- Job: driven chain wheel on the hollow axle of a robot's track drive.
- Chain: 05B-1, 8 mm pitch, 5 mm rollers, side plates 7 mm high. The driving wheel has 11 teeth and must turn twice as fast.
- Datum: the chain's middle plane, outboard positive.
- Axle: 30 mm diameter, ending at -11. Its key is 5 wide and 10 long, from -9.5 to 0.5, and stands 1.1 mm proud.
- Neighbours: a circlip at 4, and a turning hub of 45 mm diameter at -12.7.
- Torque: 12 N m continuous, 30 N m peak, in both directions, at 140 rpm.
- It must not creep along the axle, and must come off for repair.
- Runs greased inside a closed hull. We need 80 a year.

Half speed against 11 teeth means 22, with a pitch circle of 56.2 mm and a tip diameter of 60. The teeth are 2.8 mm wide for 05B chain. At 30 N m the chain pulls about 1.07 kN.

A bare 2.8 mm plate would have almost no keyway, so a hub runs inboard to -11, level with the axle's end and 1.7 mm short of the turning hub. It is 42 mm across. The chain's side plates reach in to a radius of 24.3, so they clear it by 3.3 mm.

The key carries 30,000 / 15.5 = 1.9 kN on 1.1 x 10 mm, about 175 MPa, which 42CrMo4 takes. An M4 set screw through the hub, 6 mm inboard of the chain plane, presses on top of the key. It stops the creep without marking the axle.

The blank is turned and the teeth are then milled.

CAD program (CadQuery, mm):

```python
"""Track sprocket."""

import math
import cadquery as cq

SLEEVE_D = 30

# 05B-1
pitch, roller, tooth = 8, 5, 2.8
teeth = 22
hub, bore, back = 42, SLEEVE_D, 11
lead = 0.4


def polar(r, angle, at=(0, 0)):
    return at[0] + r * math.cos(math.radians(angle)), at[1] + r * math.sin(math.radians(angle))


def keyway(width, to):
    """DIN 6885 way on the +x side of a bore."""
    return cq.Workplane("XY").box(to, width, 400, centered=(False, True, True))


pitch_radius = pitch / 2 / math.sin(math.pi / teeth)
tip, half = round(2 * pitch_radius) + 4, tooth / 2
r_tip, r_hub, r_bore = tip / 2, hub / 2, (bore + 0.02) / 2

# Half section of a turned piece, with a lead-in on every free edge.
sprocket_blank = (
    cq.Workplane("XZ")
    .polyline([
        (r_bore + lead, -back),
        (r_hub - lead, -back),
        (r_hub, -back + lead),
        (r_hub, -half),
        (r_tip - lead, -half),
        (r_tip, -half + lead),
        (r_tip, half - lead),
        (r_tip - lead, half),
        (r_bore + lead, half),
        (r_bore, half - lead),
        (r_bore, -back + lead),
    ])
    .close()
    .revolve(360, (0, 0, 0), (0, 1, 0))
)

seat, flank, flare = 0.52 * roller, 0.8 * roller, 25
a, b = polar(seat, 90 + flare), polar(seat, 270 - flare)
gap = (
    cq.Workplane("XY", origin=(0, 0, -half))
    .moveTo(*a)
    .threePointArc((-seat, 0), b)
    .lineTo(*polar(flank, -flare, b))
    .lineTo(*polar(flank, flare, a))
    .close()
    .extrude(tooth)
)
gaps = cq.Workplane("XY").polarArray(pitch_radius, 0, 360, teeth).eachpoint(gap.val())

result = (
    sprocket_blank
    .cut(gaps)
    .cut(keyway(5, 16.3))
    .cut(cq.Workplane("YZ", origin=(21, 0, -6)).circle(4 / 2).extrude(-6))
)
```
